In the middle of a three-jaw gripper a sprung star pushes the workpiece out against the lathe's chuck. You're designing what the star is guided and sprung on.

Datum is the gripper's axis and the top of its centre post, 19 mm across, with three M3 threads on a 12 mm circle at 60°, 180° and 300°. The fingers, 20 mm wide, stand at 0°, 120° and 240° and close to 13 mm from the axis.

The star moves 6 mm and then rests flat on your part. It hangs on three shoulder screws, 5 mm thick and 16 mm long under a 9 mm head. They come from below, on an 88 mm circle at the same angles as the threads. Round each sits a spring of 7.6 mm outside diameter, which must be 12.5 mm long with the star out.

Once the star rests, up to 210 N presses down on it. Coolant and fine chips get everywhere. Two per robot: 800 a year.

The shoulder screws fix the height: 16 mm less 6 mm of travel leaves 10 mm. A flat part of that thickness is laser-cut from 5052 plate. Its pockets and holes are milled, and it is anodised against coolant.

It has three arms between the fingers. A closed finger's corner comes within 6.3 mm of an arm's middle line, so the arms are 11 mm wide, which leaves about 0.8 mm. Their ends widen to 15 mm round the guides.

Each end has a 5.2 mm hole for the shoulder screw and an 8.6 mm spring pocket. The pocket is 6.5 mm deep, so the spring is 12.5 mm long when the star is out.

The M3 heads sink 3.5 mm, half a millimetre below the face on which the star rests.

If 210 N went to the three tips alone, each arm would bend at its root with 70 × 35 / (11 × 10² / 6) = 13 MPa.

The model, in build123d:

```python
"""Stop base."""

import math
from collections import namedtuple
from build123d import *

Cut = namedtuple("Cut", "name kind d at top bottom plane", defaults=[Plane.XY])


def ring(circle, count, start=0.0, centre=(0, 0)):
    return [polar(circle / 2, start + 360 * k / count, centre) for k in range(count)]


def polar(radius, angle, centre=(0, 0)):
    return centre[0] + radius * math.cos(math.radians(angle)), centre[1] + radius * math.sin(math.radians(angle))


def paired(points):
    """The points and their mirror images about the first axis."""
    return [(x, side * y) for x, y in points for side in ((1, -1) if y else (1,))]


LEAD_IN = 0.5
PITCH = {3: 0.5, 4: 0.7, 5: 0.8, 6: 1.0, 10: 1.5, 25: 1.5}
CLEAR = {3: 3.4, 4: 4.5, 5: 5.5, 6: 6.6, 10: 11}
NOTCH = 10
Oval = namedtuple("Oval", "r0 r1 length bow", defaults=[None])  # two circles, joined by tangents or by arcs of radius bow
STOP_BASE = 10
STOP_TRAVEL = 6
STOP_SCREWS, STOP_SCREW_SEAT, STOP_GUIDES = ring(12, 3, 60), 6.5, ring(88, 3, 60)
GUIDE = 5
SPRING_D = 7.6
SPRING_FITTED = 12.5
SPRING_SEAT = STOP_BASE + STOP_TRAVEL - SPRING_FITTED


def oval(size, inset=0.0, shorter=0.0):
    r0, r1, length = size.r0 - inset, size.r1 - inset, size.length - shorter
    r1 += shorter * (size.r0 - size.r1) / size.length
    if size.bow:
        a, b = size.bow - inset - r0, size.bow - inset - r1
        x = (length ** 2 + a * a - b * b) / (2 * length)
        y = math.sqrt(a * a - x * x)
        angles = math.degrees(math.atan2(y, -x)), math.degrees(math.atan2(y, length - x))
    else:
        angles = [math.degrees(math.acos((r0 - r1) / length))] * 2
    start, start_below, end, end_below = paired([polar(r0, angles[0]), polar(r1, angles[1], (length, 0))])
    with BuildSketch() as outline:
        with BuildLine():
            for p, q in ((start_below, end_below), (end, start)):
                RadiusArc(p, q, inset - size.bow) if size.bow else Line(p, q)
            ThreePointArc(end_below, (length + r1, 0), end)
            ThreePointArc(start, (-r0, 0), start_below)
        make_face()
    return upward(outline.face())


def upward(face):
    return face if face.normal_at().Z > 0 else -face


def polygon(corners):
    """An outline through (x, y) or (x, y, corner radius)."""
    with BuildSketch() as outline:
        Polygon(*[c[:2] for c in corners], align=None)
        for corner in corners:
            if len(corner) > 2:
                fillet(outline.vertices().sort_by_distance((*corner[:2], 0))[0], corner[2])
    return upward(outline.face())


def prism(face, start, end, plane=Plane.XY):
    return Solid.extrude(plane.offset(start) * face, plane.z_dir * (end - start))


def turned(profile):
    """A solid of revolution about Z through (radius, z) or (radius, z, fillet)."""
    return Solid.revolve(Plane.XZ * polygon(profile), 360, Axis.Z)


def beyond(level, way, plane=Plane.XY):
    """All that lies past a level."""
    return prism(Face.make_rect(1200, 1200), level, level + way * 600, plane)


def cutters(cut):
    """What a machined feature takes away."""
    way, depth = (1 if cut.top > cut.bottom else -1), abs(cut.top - cut.bottom)
    if cut.kind in ("face", "pocket"):
        return [prism(cut.at(), cut.bottom, cut.top, cut.plane) if cut.at else beyond(cut.bottom, way, cut.plane)]
    if cut.kind == "notch":
        return [prism(Pos(x, y) * Rot(0, 0, angle) * oval(Oval(cut.d / 2, cut.d / 2, NOTCH)), cut.bottom, cut.top, cut.plane)
                for x, y, angle in cut.at]
    r = cut.d / 2
    if cut.kind == "vee":
        groove = prism(polygon([(-depth, cut.top), (0, cut.bottom), (depth, cut.top)]), -r, r, Plane.YZ)
        return [cut.plane * Pos(*point) * groove for point in cut.at]
    profile = [(0, 0), (r, 0), (r, -depth), (0, -depth)]
    if cut.kind == "seat":
        profile[1:2] = [(r + LEAD_IN, 0), (r, -LEAD_IN)]
    elif cut.kind == "land":
        profile = [(r, 0), (r + 16, 0), (r + 16, -depth), (r, -depth)]
    elif cut.kind == "pin":
        profile[3] = (0, -depth - r * math.tan(math.radians(30)))
    elif cut.kind in ("blind", "ream"):
        core, run_out = pilot_hole(cut)
        profile[3:] = [(core / 2, -depth), (core / 2, -depth - run_out), (0, -depth - run_out - core / 2 * math.tan(math.radians(20)))]
    tool = turned(profile)
    return [Plane(cut.plane.from_local_coords((*point, cut.top)), z_dir=cut.plane.z_dir * way) * tool for point in cut.at]


def pilot_hole(cut):
    """The drill under a tap or reamer, and how much deeper it goes."""
    return (round(cut.d - 0.2, 1), 1) if cut.kind in ("ream", "pin") else (round(cut.d - PITCH[cut.d], 2), 2 * PITCH[cut.d])


def flat(face, thickness):
    with BuildPart() as sheet:
        extrude(face, amount=thickness, dir=(0, 0, 1))
    return sheet.part


def stop_base_outline():
    reach = math.hypot(*STOP_GUIDES[0])
    with BuildSketch() as outline:
        with PolarLocations(reach / 2, 3, 60):
            Rectangle(reach, 11)
        with Locations(*STOP_GUIDES):
            Circle(7.5)
        fillet(outline.vertices().filter_by(lambda v: math.hypot(v.X, v.Y) < 10), 8)
    return outline.face()


STOP_BASE_CUTS = [Cut("spring pockets", "spot", SPRING_D + 1, STOP_GUIDES, STOP_BASE, SPRING_SEAT),
                  Cut("guide holes", "drill", GUIDE + 0.2, STOP_GUIDES, SPRING_SEAT, -0.5),
                  Cut("screw holes", "drill", CLEAR[3], STOP_SCREWS, STOP_BASE, -0.5),
                  Cut("screw recesses", "pad", 6.5, STOP_SCREWS, STOP_BASE, STOP_SCREW_SEAT)]
blank = flat(stop_base_outline(), STOP_BASE)
cuts = STOP_BASE_CUTS

with BuildPart() as piece:
    add(blank)
    for cut in cuts:
        add(cutters(cut), mode=Mode.SUBTRACT)

result = piece.part
```
